A polyurethane buffer must meet the carriage of a linear axis 60 mm further in than the end plate it is fixed to. This part bridges the distance.

Datum: the end plate's inner face, on the buffer's axis. The plate is 12 mm thick and has a 5.5 mm hole on the axis for a screw from outside. At 60 mm stands the buffer's flat foot, 20 mm in diameter, with an M6 stud 10 mm long. Both joints must come apart for a new buffer. Covers and moving parts leave a radius of 12 mm around the axis.

In a crash two buffers share about 50 J over 15 mm. That is 1.7 kN each on average; reckon with 3.4 kN at the peak, along the axis. Dry and dusty. Each axis needs two at this end, so 1,000 a year.

This is a short column, so plain round bar will do: 6061-T6, 20 mm in diameter, sawn, faced to 60 mm and tapped from both ends, then anodised.

The diameter matches the buffer's foot, so the polyurethane is backed almost to its edge, and it stays 2 mm inside the room around the axis. Strength does not decide it. At the M6 thread 286 mm² remain, and 3.4 kN gives 12 MPa.

One end has an M5 thread for a screw through the end plate. An M5 x 20 reaches 8 mm into it. The other end has an M6 thread for the buffer's stud. Both have 12 mm of full thread, so neither screw nor stud bottoms before the faces meet. The crash load then passes through the flat ends and not through the threads. Chamfers of 0.5 mm take off the sharp rims.

CAD program (FreeCAD, mm):

```python
"""Buffer post."""

import FreeCAD as App
import Part
from FreeCAD import Vector

UP = Vector(0, 0, 1)
DOWN = Vector(0, 0, -1)
PITCH = {3: 0.5, 4: 0.7, 5: 0.8, 6: 1}

FRONT_Y = -405
REAR_Y = 345
BUFFER_D = 20
BUFFER_STUD = (6, 10)
POST_L = -FRONT_Y - REAR_Y


def tap(shape, p, way, d, depth):
    """Blind thread in the face that looks along `way`. Its core goes three pitches deeper."""
    into = way * -1
    core = d - PITCH[d]
    deep = depth + 3 * PITCH[d]
    shape = shape.cut(Part.makeCylinder(d / 2, depth, p, into))
    shape = shape.cut(Part.makeCylinder(core / 2, deep, p, into))
    return shape.cut(Part.makeCone(core / 2, 0, 0.3 * core, p + into * deep, into))


post = Part.makeCylinder(BUFFER_D / 2, POST_L)
post = post.makeChamfer(0.5, [e for e in post.Edges if isinstance(e.Curve, Part.Circle)])
post = tap(post, Vector(0, 0, 0), DOWN, 5, 12)
post = tap(post, Vector(0, 0, POST_L), UP, BUFFER_STUD[0], 12)

result = post
Part.show(result)
```
